A hinge bracket that holds one end of a robot's forearm under or on a flat plate. Datum: middle of the hinge pin; u runs along the pin, v across it, and the plate lies 41 mm away.
- Forearm eye: 44 mm wide, 28 mm radius, swinging through 105°.
- Pin: 30 mm diameter, 85.6 mm long. A 54 mm cap on each end enters the bracket by 2 mm, stops 0.2 mm short of the pin and draws the sides inward.
- A shim, 35 mm outside and 2 mm thick, sits on each side of the eye. It must not fall out during assembly.
- Plate: two 6 mm dowels, 8 mm proud, at u ±34; four M6 screws at u ±34, v ±18.
- A 13 mm screw head must pass through to the plate at u −9, v 8.
- Loads: 2.2 kN along the forearm, 40 N m tilting the pin.
- 400 a year.

The pin must stay square to the forearm under a tilting load, so both ears belong to one block and are bored 30 mm in a single pass. 7075 gives strong M6 threads at low moving weight, and the form mills from a sawn block.

The ears are 22 mm thick and 46 mm apart, which leaves 1 mm beside each face of the eye. A 2 mm shim fills that and sits 1 mm deep in a 35.1 mm recess, which centres it. Half its thickness stands out, and a knock could tip it from the upright face, so a drop of glue at its rim holds it while the forearm is offered up. Outside, the ears measure 90 mm, which suits the pin and its caps. A 67 mm spot face, 2 mm deep, gives each cap a seat square to the bore.

A 10 mm web joins the ears at the foot and clears the eye by 3 mm. A 14 mm hole in it lets the screw head through.

The foot has one round hole and one slot for the dowels. The hole places it, the slot only clocks it, and small errors in the dowels' distance do no harm.

The model, in build123d:

```python
"""Lug. A clevis, bored in line. u is z here, and v is y; x runs from the pin to the plate, and the foot lies at x = PIN_HEIGHT."""

from math import acos, atan2, cos, degrees, radians, sin, tan
from build123d import *

FOREARM_PIN = (120, -88)  # with FOREARM_Y, CHEEK_SCREWS and CHEEK_LINE, places the way for the screw head
FOREARM_Y = -24
PIN_HEIGHT = 41  # from the pin's middle to the foot
PITCH = {3: 0.5, 4: 0.7, 5: 0.8, 6: 1.0, 8: 1.25, 10: 1.5, 12: 1.75}
TAP_DRILL = {4: 3.3, 5: 4.2, 6: 5.0, 8: 6.8, 10: 8.5, 12: 10.2}
LEAD = 0.5  # lead-in chamfer
SLIP = 0.02
DOWEL = 6
DOWEL_DEPTH = 9
DOWEL_SEAT, DOWEL_SLOT = DOWEL + SLIP, 8
SHIM = 1
B6002, B6004, B6906 = (15, 32, 9), (20, 42, 12), (30, 47, 9)  # bore, outside, width
CHEEK_SCREWS = (58, 128)
CHEEK_LINE = 33
NECK_R = 8
SHIM_WIDTH = {B6002: 4, B6004: 5, B6906: 5}
LUG_R, LUG_WIDTH, LUG_T, LUG_WEB, LUG_PITCH, FOOT_THREAD = 28.5, 48, 22, 10, 36, (6, 19)
LUG_STEP, LUG_SPOT = 2, 67  # each ear is spot-faced round its cap, and so thinner than the foot
SHIM_RECESS = 1  # centres a forearm shim in its ear
EYE_T = 44
LUG_Y = EYE_T / 2 + SHIM + LUG_T / 2


def polar(radius, angle, about=(0, 0)):
    return (about[0] + radius * cos(radians(angle)), about[1] + radius * sin(radians(angle)))


def outline(corners):
    """A face from corners (x, y) or (x, y, radius)."""
    runs = []
    for before, corner, after in zip(corners[-1:] + corners[:-1], corners, corners[1:] + corners[:1]):
        at = Vector(corner[:2])
        if len(corner) == 2:
            runs.append([at])
            continue
        a, b = (Vector(before[:2]) - at).normalized(), (Vector(after[:2]) - at).normalized()
        half = acos(a.dot(b)) / 2
        leg, sag = corner[2] / tan(half), corner[2] / sin(half) - corner[2]
        runs.append([at + a * leg, at + (a + b).normalized() * sag, at + b * leg])
    edges = [Edge.make_three_point_arc(*run) for run in runs if len(run) == 3]
    edges += [Edge.make_line(a[-1], b[0]) for a, b in zip(runs, runs[1:] + runs[:1]) if (a[-1] - b[0]).length > 1e-6]
    face = Face(Wire(edges))
    return face if face.normal_at().Z > 0 else -face


def turned(profile):
    """A solid of revolution about z from corners (radius, z)."""
    with BuildPart() as body:
        revolve(Plane.XZ * outline(profile), Axis.Z)
    return body.part


def drill_depth(size, depth):
    return depth + 2.5 * PITCH[size]


def tapped(size, depth):
    core, floor = TAP_DRILL[size] / 2, -drill_depth(size, depth)
    return turned([(0, 0), (size / 2, 0), (size / 2, -depth), (core, -depth), (core, floor), (0, floor)])


def bored(diameter, depth, lead=LEAD, far_lead=0):
    r = diameter / 2
    mouth = [(r + lead, 0), (r, -lead)] if lead else [(r, 0)]
    end = [(r, far_lead - depth), (r + far_lead, -depth)] if far_lead else [(r, -depth)]
    return turned([(0, 0), *mouth, *end, (0, -depth)])


def plain(diameter, depth):
    return bored(diameter, depth, 0)


def cut(hole, points, face=Plane.XY):
    """Sinks a hole into a face at each point."""
    add([Location(face) * Pos(*point) * hole for point in points], mode=Mode.SUBTRACT)


def underside(z):
    """A face that looks down, with x as the piece's and y reversed."""
    return Plane((0, 0, z), x_dir=(1, 0, 0), z_dir=(0, 0, -1))


def slot_ends(pair):
    """The centres of the slot round the second of two dowels; it points at the first."""
    first, second = pair
    angle = degrees(atan2(second[1] - first[1], second[0] - first[0]))
    return [polar(way * (DOWEL_SLOT - DOWEL_SEAT) / 2, angle, second) for way in (-1, 1)]


def dowel_slot(pair, more=0):
    with BuildSketch() as slot:
        SlotCenterPoint(pair[1], slot_ends(pair)[1], DOWEL_SEAT + 2 * more)
    return slot.face()


def dowel_seats(pair, depth, face):
    """A hole places a foot, and a slot clocks it."""
    cut(bored(DOWEL_SEAT, depth), pair[:1], face)
    extrude(face * dowel_slot(pair), -depth, mode=Mode.SUBTRACT)
    loft([face * dowel_slot(pair, LEAD), face.offset(-LEAD) * dowel_slot(pair)], ruled=True, mode=Mode.SUBTRACT)


LUG_SCREWS = (-LUG_PITCH / 2, LUG_PITCH / 2)


def end_face(x):
    return Plane.YZ.offset(x)


def necked(radius, width, length):
    """A round head on a straight neck along x."""
    with BuildSketch() as sketch:
        Circle(radius)
        Rectangle(length, width, align=(Align.MIN, Align.CENTER))
        fillet(sketch.vertices().filter_by_position(Axis.X, 1, radius - 1), NECK_R)
    return sketch.face()


def lug_outline():
    return necked(LUG_R, LUG_WIDTH, PIN_HEIGHT)


LUG_HALF, LUG_GAP = LUG_Y + LUG_T / 2, 2 * LUG_Y - LUG_T
LUG_HOLES = {"screws": [(y, way * LUG_Y) for y in LUG_SCREWS for way in (-1, 1)], "dowels": [(0, way * LUG_Y) for way in (-1, 1)]}
WEB_WAY, WEB_WAY_AT = 14, (CHEEK_SCREWS[1] - FOREARM_PIN[0], -CHEEK_LINE - FOREARM_Y)  # lets the 13 mm screw head through
SHIM_SEAT = B6906[0] + SHIM_WIDTH[B6906] + 0.1

with BuildPart() as lug:
    extrude(lug_outline(), LUG_HALF + LUG_STEP, both=True)
    for face in (Plane.XY.offset(LUG_HALF + LUG_STEP), underside(-LUG_HALF - LUG_STEP)):
        cut(plain(LUG_SPOT, LUG_STEP), [(0, 0)], face)
    with Locations((PIN_HEIGHT - LUG_WEB, 0, 0)):
        Box(2 * PIN_HEIGHT, 2 * LUG_R, LUG_GAP, align=(Align.MAX, Align.CENTER, Align.CENTER), mode=Mode.SUBTRACT)
    cut(bored(B6906[0], 2 * LUG_HALF, LEAD, LEAD), [(0, 0)], Plane.XY.offset(LUG_HALF))
    Cylinder(SHIM_SEAT / 2, LUG_GAP + 2 * SHIM_RECESS, mode=Mode.SUBTRACT)
    cut(tapped(*FOOT_THREAD), LUG_HOLES["screws"], end_face(PIN_HEIGHT))
    dowel_seats(LUG_HOLES["dowels"], DOWEL_DEPTH, end_face(PIN_HEIGHT))
    cut(plain(WEB_WAY, LUG_WEB), [WEB_WAY_AT], end_face(PIN_HEIGHT))

result = lug.part
```
